- Three of these push and pull the swashplate of a model-type helicopter head.
- Each links two 5 mm balls whose centres are 49.6 mm apart in the middle of travel.
- A bought snap-on eye sits on each ball: M2.5 thread, mouth 14 mm from the ball's centre, thread hole 8.5 mm deep, at least 6 mm to be engaged.
- The length must be adjustable by a millimetre or so, to level the swashplate.
- Load: 190 N either way when a servo stalls; far less in flight, but reversing every turn of the rotor.
- Outdoors, unpainted.
- 180 a year.

The eyes fix the thread, so the simplest rod is a piece of wire with M2.5 on both ends. I use 2.3 mm stainless wire, which needs no coating, and roll the threads. A rolled thread starts from about its pitch diameter, which is 2.2 mm for M2.5; on the full wire the crests would come out near 2.6 mm and overfill the dies. So the last 10 mm of each end is first ground to 2.17 mm. Rolling then raises the crests to 2.5 mm and leaves no cut notches for the reversing load to start from.

The rod is 36 mm long. With the balls 49.6 mm apart, about 7 mm sits in each eye. Each thread is 10 mm long, so some stays free for setting the length.

Over the full distance between the balls the wire buckles at π² × 193,000 × 1.37 / 49.6² = 1,060 N, more than five times the stall load. Thicker wire would gain nothing, as the M2.5 thread is the thinner section, at about 56 MPa.

The model, in build123d:

```python
"""Swash rod."""

import math
from collections import namedtuple
from build123d import *

X, Y, Z = Vector(1, 0, 0), Vector(0, 1, 0), Vector(0, 0, 1)
SIDES = (-1, 1)  # right, then left
LEAD_IN = 0.3
BALL_STAND = 5
EYE_L = 14
EYE_GRIP = 7
ROD_WIRE = 2.3
ROD_THREAD = 2.5
ROD_THREAD_L = 10
LEVER_T = 6
LEVER_PLAY = 0.1
BUSH_L = LEVER_T + 2 * LEVER_PLAY
PIVOT_BEARING = (3, 7, 3)
PIVOT_FLANGE = (8.1, 0.8)
PIVOT_SHIM = (3.05, 4.3, 0.5)
PIVOT_SEAT = PIVOT_BEARING[2] - PIVOT_FLANGE[1]
ARM_T = 2 * PIVOT_SEAT
ARM_STAND = PIVOT_SHIM[2] + PIVOT_FLANGE[1]
SERVO_HORN = 16.6
SERVO_BALL = SERVO_HORN + BALL_STAND
WHEEL_R = 14
ARM_R = 17
PLATE_T = 3
LOWER_Y = 52
UPPER_Y = 25
CARB_X = 63
CARB_Z = 480
CARB_FACE = -48
THROTTLE_AT, THROTTLE_R, THROTTLE_FACE, THROTTLE_SERVO = (122, 495), 17, -66, (240, 495)
SWASH_Z, SWASH_UPPER_R, SWASH_LOWER_R, SWASH_DROP, SWASH_ANGLES = 750, 25, 42, 10.5, (-60, 60, 180)
FRONT_SERVO, REAR_SERVO, CRANK_AT, CRANK_AFT, CRANK_DOWN = (133, 653), (-59, 690), (45, 690), 24, 20
HUB_Z = 853
GRIP_W = 30
PITCH_ARM_T = 5
MIXER_LONG, MIXER_SHORT = 18, 12.5
MIXER_FACE = GRIP_W / 2 + PITCH_ARM_T
MIXER_BALL_Y = MIXER_FACE + ARM_STAND + ARM_T + BALL_STAND
FLYBAR_Z = 820
SEESAW_W = 15
CONTROL_R = 25
WASHOUT_Z = 778
WASHOUT_LONG = 40
COLLECTIVE = 4
TEETER = 4
BOOM_Z = 642
TAIL_X = -1270
CASE_H = 33
SLIDER_Y = -31.5
TAIL_CRANK_X = TAIL_X + 22
BRACKET_T = 4
TAIL_CRANK_Z = BOOM_Z - CASE_H / 2 - BRACKET_T - LEVER_PLAY - LEVER_T
TAIL_ROD_Y, TAIL_ROD_Z = SERVO_BALL - UPPER_Y, TAIL_CRANK_Z - BALL_STAND
TAIL_SERVO = (-135, TAIL_ROD_Z - ARM_R)
SERVO_NAMES = ["right servo", "left servo", "rear servo", "tail servo", "throttle servo"]


def place(at, z=Z, x=None):
    return Plane(Vector(at), x_dir=x, z_dir=Vector(z)).location


def half_section(*corners, edge=LEAD_IN, sharp=0):
    """The section of a turned part from (diameter, z) corners, with its square outside corners broken, but for those on the diameter that stays sharp."""
    points = [Vector(d / 2, 0, z) for d, z in corners]
    ring = list(zip(points[-1:] + points, points, points[1:] + points[:1]))
    sense, outline = sum(p.cross(q).Y for _, p, q in ring), []
    for before, p, after in ring:
        a, b = (p - before).normalized(), (after - p).normalized()
        broken = edge and 2 * p.X not in (0, sharp) and abs(a.dot(b)) < 0.01 and a.cross(b).Y * sense > 0 and min((p - before).length, (after - p).length) > 2.9 * edge
        outline += [p - a * edge, p + b * edge] if broken else [p]
    return Face(Wire.make_polygon(outline))


SPINDLE_AT = Vector(THROTTLE_AT[0] - CARB_X, THROTTLE_FACE - CARB_FACE, THROTTLE_AT[1] - CARB_Z)
SWASH_FLANGE_R = SWASH_UPPER_R - BALL_STAND
SWASH_ARM_R = SWASH_LOWER_R - BALL_STAND
TAIL_CRANK_ARM = (0, TAIL_ROD_Y - SLIDER_Y)


def way(frame, direction):
    return (frame * Pos(direction)).position - frame.position


def cycle(frame, axis=Z):
    """The two places of a piece that a rotor has twice."""
    return [frame * Location((0, 0, 0), axis, 180 * k) for k in range(2)]


OUTER_Y, UPPER_OUT = LOWER_Y + PLATE_T, UPPER_Y + PLATE_T
CARB = Pos(CARB_X, CARB_FACE, CARB_Z)
SERVOS = [*(place((FRONT_SERVO[0], s * UPPER_OUT, FRONT_SERVO[1]), Y * s, -X) for s in SIDES), place((REAR_SERVO[0], UPPER_Y, REAR_SERVO[1]), -Y, X),
          place((TAIL_SERVO[0], -UPPER_Y, TAIL_SERVO[1]), Y, -X), place((THROTTLE_SERVO[0], -OUTER_Y, THROTTLE_SERVO[1]), -Y, X)]
HORNS = [place(s.position, way(s, Z), arm) for s, arm in zip(SERVOS, (Z, Z, X, Z, Z))]
BELLCRANKS = [place((CRANK_AT[0], s * (UPPER_OUT + BUSH_L / 2) + LEVER_T / 2, CRANK_AT[1]), -Y, X) for s in SIDES]
SWASH = Pos(0, 0, SWASH_Z)
WASHOUTS = cycle(Pos(0, 0, WASHOUT_Z))
ROTORS = cycle(Pos(0, 0, HUB_Z))
SEESAW = Pos(0, 0, FLYBAR_Z) * Rot(TEETER, 0, 0)
FLYBAR_ENDS = cycle(SEESAW)
SEESAW_LIFT = [s * MIXER_BALL_Y * math.sin(math.radians(TEETER)) / (MIXER_LONG + MIXER_SHORT) for s in SIDES]  # what the tilted flybar does to each mixer
GRIPS = [r * Rot(-COLLECTIVE - math.degrees(lift * MIXER_LONG / MIXER_BALL_Y), 0, 0) for r, lift in zip(ROTORS, SEESAW_LIFT)]
MIXER_PIVOTS = [g * place(Y * -MIXER_FACE, -Y, X) for g in GRIPS]
MIXERS = [p * Pos(0, 0, ARM_STAND) * Rot(0, 0, -math.degrees(lift)) for p, lift in zip(MIXER_PIVOTS, SEESAW_LIFT)]
TAIL_CRANK = Pos(TAIL_CRANK_X, SLIDER_Y, TAIL_CRANK_Z)
Stud = namedtuple("Stud", "body at")


def stud(body, frame, face, out):
    return Stud(body, frame * place(Vector(face) + out * BALL_STAND, out))


def swash_stud(k):
    out = X.rotate(Axis.Z, SWASH_ANGLES[k])
    return stud("lower swash ring", SWASH, out * SWASH_ARM_R - Z * SWASH_DROP, out)


def crank_stud(k, x, y):
    return stud(f"bellcrank {k + 1}", BELLCRANKS[k], (x, y, LEVER_T * (1 - k)), Z * -SIDES[k])


HORN_STUDS = [stud(name, horn, (WHEEL_R if k < 2 else ARM_R, 0, SERVO_HORN), Z) for k, (name, horn) in enumerate(zip(SERVO_NAMES, HORNS))]
LINKS = {  # each rod's copy, and the two balls that its eyes snap onto
    **{f"Servo rod-{k + 1}": (HORN_STUDS[k], crank_stud(k, 0, -CRANK_DOWN)) for k in range(2)},
    **{f"Swash rod-{k + 1}": (crank_stud(k, -CRANK_AFT, 0) if k < 2 else HORN_STUDS[2], swash_stud(k)) for k in range(3)},
    **{f"Pitch rod-{k + 1}": (stud("upper swash ring", cycle(SWASH)[k], Y * -SWASH_FLANGE_R, -Y), stud(f"mixer {k + 1}", MIXERS[k], (MIXER_LONG, 0, ARM_T), Z)) for k in range(2)},
    **{f"Mixer rod-{k + 1}": (stud("seesaw", FLYBAR_ENDS[k], (-SEESAW_W / 2, -MIXER_BALL_Y, 0), -X), stud(f"mixer {k + 1}", MIXERS[k], (-MIXER_SHORT, 0, ARM_T), Z)) for k in range(2)},
    **{f"Flybar rod-{k + 1}": (stud(f"washout arm {k + 1}", WASHOUTS[k], (-WASHOUT_LONG, BUSH_L / 2, 0), -Y), stud("flybar", FLYBAR_ENDS[k], (-CONTROL_R, BALL_STAND, 0), -Y)) for k in range(2)},
    "Tail rod-1": (HORN_STUDS[3], stud("tail bellcrank", TAIL_CRANK, (*TAIL_CRANK_ARM, 0), -Z)),
    "Throttle rod-1": (HORN_STUDS[4], stud("throttle", CARB, SPINDLE_AT + Z * THROTTLE_R, -Y))}


def rod_length(name):
    a, b = LINKS[name + "-1"]
    return round((b.at.position - a.at.position).length) - 2 * (EYE_L - EYE_GRIP)


length = rod_length("Swash rod")

with BuildPart() as rod:  # M2.5 rolled on both ends
    end = [(0, 0), (ROD_THREAD, 0), (ROD_THREAD, ROD_THREAD_L), (ROD_WIRE, ROD_THREAD_L)]
    revolve(half_section(*end, *[(d, length - z) for d, z in end[::-1]], edge=0), Axis.Z)

result = rod.part
```
